Eight TO-220 transistors in a battery tester turn up to 60 W into heat, at most 15 W each. This part cools them, with air drawn from front to rear.

Datum: middle of the part's front end, on the steel floor it stands on.

- Transistor screws, M3: x ±13.2, ±30.8, ±57.2, ±74.8, all at y 26, on an insulating pad 0.3 thick of 3 W/m K.
- A circuit board lies 50 above the floor and stands on two 8 mm spacers, M3, at x ±48.4, y 5.
- Also M3 on top: a thermal cut-out at x 30.8, y 42 and 66; a thermistor at x 4.4, y 62; an air baffle at x ±48.4, y 90.
- Air: about 32 m³/h at 35 °C. Transistor cases must stay below 100 °C.
- Room: 175 wide, 105 long.
- It is screwed down from below the floor.
- 6,000 a year.

The board's spacers put the top face at 42 mm. The fins hang below a 6 mm base, so the floor closes the duct and no separate shroud is needed. A constant section 170 wide suits extrusion in 6063-T6, sawn to 100 mm and then drilled and tapped.

There are 17 fins, 35 tall, tapering from 2.8 to 1.8 mm and ending 1 mm above the floor. They give 17 x 2 x 35 x 100 mm = 0.12 m². At an assumed 20 W/m²K that is 0.42 K/W, or 25 K at 60 W. The air takes up about 10 W/K, so it warms by 6 K on its way, 3 K on average. The pad adds about 10 K, so cases reach 73 °C before heat spreading in the base; this needs a test.

The fin pitch is 8.8 mm because every top hole then falls clear of the fins. All 15 are tapped through the base. The outer legs are 6 mm thick and take four M3 threads, 8 deep, from below.

The part in FreeCAD (millimetres):

```python
"""Heat sink. The brief's datum lies at y = 200 here."""

import FreeCAD as App
import Part
from FreeCAD import Vector

SIDES = (-1, 1)
FLANGE_HOLE = 10  # the air baffle's screws, from the outside of its bend
CHANNELS = 8
PITCH = 44
CHANNEL_MID = 27
CHANNEL_X = [CHANNEL_MID + PITCH * (k - (CHANNELS - 1) / 2) for k in range(CHANNELS)]
BANK_X = [CHANNEL_MID + side * 2 * PITCH for side in SIDES]
SINK_W, SINK_L, SINK_H, SINK_BASE, SINK_LEG = 170, 100, 42, 6, 6
SINK_Y = 200  # front end
FIN_PITCH, FIN_COUNT, FIN_ROOT, FIN_TIP = PITCH / 5, 17, 2.8, 1.8
SINK_SCREWS = [(side * (SINK_W - SINK_LEG) / 2, SINK_Y + y) for side in SIDES for y in (15, 85)]
SINK_TAP, SINK_DRILL, SINK_MOUTH = 8, 10, 3.3
SPACERS = [(side * 5.5 * FIN_PITCH, 205) for side in SIDES]
MOSFET_Y = 226
BANK_CHANNEL_X = [x - BANK_X[0] for x in CHANNEL_X[:CHANNELS // 2]]
MOSFETS = [(x + side * FIN_PITCH, MOSFET_Y) for x in BANK_CHANNEL_X for side in SIDES]  # charge, discharge
CUTOUT_X, CUTOUT_Y, CUTOUT_PITCH = 3.5 * FIN_PITCH, 254, 24
CUTOUT_SCREWS = [(CUTOUT_X, CUTOUT_Y + side * CUTOUT_PITCH / 2) for side in SIDES]
THERMISTOR = (FIN_PITCH / 2, 262)
BAFFLE_Y = SINK_Y + SINK_L  # its rear face
BAFFLE_SCREWS = [(side * 5.5 * FIN_PITCH, BAFFLE_Y - FLANGE_HOLE) for side in SIDES]
THREAD_PITCH = {3: 0.5, 4: 0.7}


def sink_profile():
    """Stands on its legs, fins down, so that the floor closes the air's way."""
    root = SINK_H - SINK_BASE
    outer, inner = SINK_W / 2, SINK_W / 2 - SINK_LEG
    points = [(-outer, SINK_H), (-outer, 0), (-inner, 0), (-inner, root)]
    for k in range(FIN_COUNT):
        x = FIN_PITCH * (k - (FIN_COUNT - 1) / 2)
        points += [(x - FIN_ROOT / 2, root), (x - FIN_TIP / 2, 1), (x + FIN_TIP / 2, 1), (x + FIN_ROOT / 2, root)]
    points += [(inner, root), (inner, 0), (outer, 0), (outer, SINK_H)]
    points.append(points[0])
    return Part.Face(Part.makePolygon([Vector(x, SINK_Y, z) for x, z in points]))


def countersunk_hole(position, direction, depth):
    """An M3 hole with a 90 degree countersink, as a cutting tool."""
    hole = Part.makeCylinder(3 / 2, depth, position, direction)
    return hole.fuse(Part.makeCone(SINK_MOUTH / 2, 0, SINK_MOUTH / 2, position, direction))


SINK_TOP_HOLES = MOSFETS + SPACERS + CUTOUT_SCREWS + [THERMISTOR] + BAFFLE_SCREWS

UP, DOWN = Vector(0, 0, 1), Vector(0, 0, -1)

sink = sink_profile().extrude(Vector(0, SINK_L, 0))
roots = [e for e in sink.Edges
         if abs(e.CenterOfMass.z - (SINK_H - SINK_BASE)) < 1e-4 and abs(e.Length - SINK_L) < 1e-4]
sink = sink.makeFillet(1.2, roots)

for x, y in SINK_TOP_HOLES:  # all between fins
    sink = sink.cut(countersunk_hole(Vector(x, y, SINK_H), DOWN, SINK_BASE))
for x, y in SINK_SCREWS:
    sink = sink.cut(countersunk_hole(Vector(x, y, 0), UP, SINK_TAP))
    sink = sink.cut(Part.makeCylinder((3 - THREAD_PITCH[3]) / 2, SINK_DRILL, Vector(x, y, 0), UP))

result = sink
Part.show(result)
```
